In a pool robot the pump's duct is open on its lower half, so that the impeller can be taken out downward. This part closes the opening and straightens the flow. Datum: the pump's axis, with distances along the jet from the downstream face of the duct's mounting plate, mm; "down" is square to the axis.

The duct has a 68 bore and walls of about 3. Its lower half is missing from 0 to 29.5. Beside it two bosses, with faces 24 below the axis, take 2.9 mm tapping screws from below at 42 to each side, 4.3 along.

The impeller has four blades and a hub 24 across. Its screw head ends at 12.2. It gives the water up to 0.21 N m of swirl at 15 m³/h, and that swirl should be taken out. Chlorinated water. 20,000 a year.

The part is half a duct with a set of vanes in it, moulded in ABS. Its bore continues the 68 of the upper half. It stops 0.2 short at each end and 0.15 short at the split, so it drops in without force.

Nine vanes, 13 long and 2.2 thick, thinning to 1.7 for the mould's draft, start at 15.5, just over 3 mm behind the screw head. Nine against four blades means that no two blades pass vanes at the same moment. All of the 0.21 N m, at a mean radius of 23, would be 9 N in all, or about 1 N each.

Fewer and shorter vanes would leave much of the swirl in. At 15 m³/h the water runs at 1.3 m/s along the duct and, with 0.21 N m, at 2.2 m/s round it. Over 7 mm of vane it moves 12 mm round, but five vanes would stand 29 apart, so some six tenths of it would pass between them untouched. Over 13 mm it moves 22 round, and nine vanes stand 16 apart, so at the mean radius all of it meets a vane. They end at 28.5, still inside the opening.

Five vanes grow out of the half shell and hold a centre body as wide as the impeller's hub. The other four reach up from it into the fixed half and end 0.5 to 0.9 short of its wall, so all nine come out with the part. The centre body is domed behind, to let the flow close, and hollow. The dome starts at 22.5, and from there the vanes reach further in and follow it. Run straight on, their inner edges would hang over 4 clear of it at its end, and water would swirl on through the gap.

Two ears, 2.5 thick, take the screws.

The part in CadQuery (millimetres):

```python
"""Deflector. Closes the duct from below, with nine vanes against the jet's swirl. With it off, the impeller comes out downward.
Z runs with the jet and Y points down, both from a point on the pump's axis; the brief's zero, the mounting plate's face, lies at z = -49.5."""

import cadquery as cq

wall = 2.5
draft = 0.6
outlet_d = 68
ring_start = -52
window_end, deflector_screw = -20, (42, 24, -45.2)


def spun(profile):
    """The (radius, height) outline, revolved about z."""
    return cq.Workplane("XZ").polyline(profile).close().revolve(360, (0, 0), (0, 1))


def drafted(x0, x1, y0, y1, z0, z1, angle=draft):
    """The oblong raised from z0 to z1; it narrows toward z1 by angle a side."""
    return (
        cq.Workplane("XY", origin=((x0 + x1) / 2, (y0 + y1) / 2, z0))
        .rect(x1 - x0, y1 - y0)
        .extrude(z1 - z0, taper=angle)
    )


vanes_z = -34
plate_top = ring_start + wall


def duct():
    r0, r1 = (outlet_d + 6.8) / 2, (outlet_d + 4.5) / 2
    return spun([(0, plate_top), (r0, plate_top), (r1, plate_top + 90), (0, plate_top + 90)])


def duct_bore():
    r = outlet_d / 2
    return spun([(0, ring_start), (r + 1.8, ring_start), (r + 0.16, ring_start + 2.4), (r, vanes_z), (r + 1.05, 50), (0, 50)])


def deflector_holes():
    x, y, z = deflector_screw
    return cq.Workplane("XZ", origin=(0, y, 0)).pushPoints([(x, z), (-x, z)]).circle(3.2 / 2).extrude(-3)


r, low, (x, y, z) = outlet_d / 2, plate_top + 0.2, deflector_screw
lug = drafted(25, x + 4.5, y, y + wall, low, z + 4.1)

deflector = (
    duct()
    .intersect(drafted(-40, 40, 0.15, 40, low, window_end - 0.2))
    .union(lug)
    .union(lug.mirror("YZ"))
    .cut(duct_bore())
    .cut(deflector_holes())
    .union(spun([(0, vanes_z), (12, vanes_z), (11.6, vanes_z + 7), (7, vanes_z + 12), (0, vanes_z + 12)]))
)
for angle in range(10, 360, 40):  # each vane reaches in far enough to meet the dome up to its end
    vane = drafted(6, r + 1 if angle < 180 else r - 0.5, -1.1, 1.1, vanes_z, vanes_z + 13, 1)
    deflector = deflector.union(vane.rotate((0, 0, 0), (0, 0, 1), angle))
deflector = deflector.cut(
    spun([(0, vanes_z), (9.7, vanes_z), (9.5, vanes_z + 6), (6, vanes_z + 10), (0, vanes_z + 10)])
)  # hollows the centre body

result = deflector
```
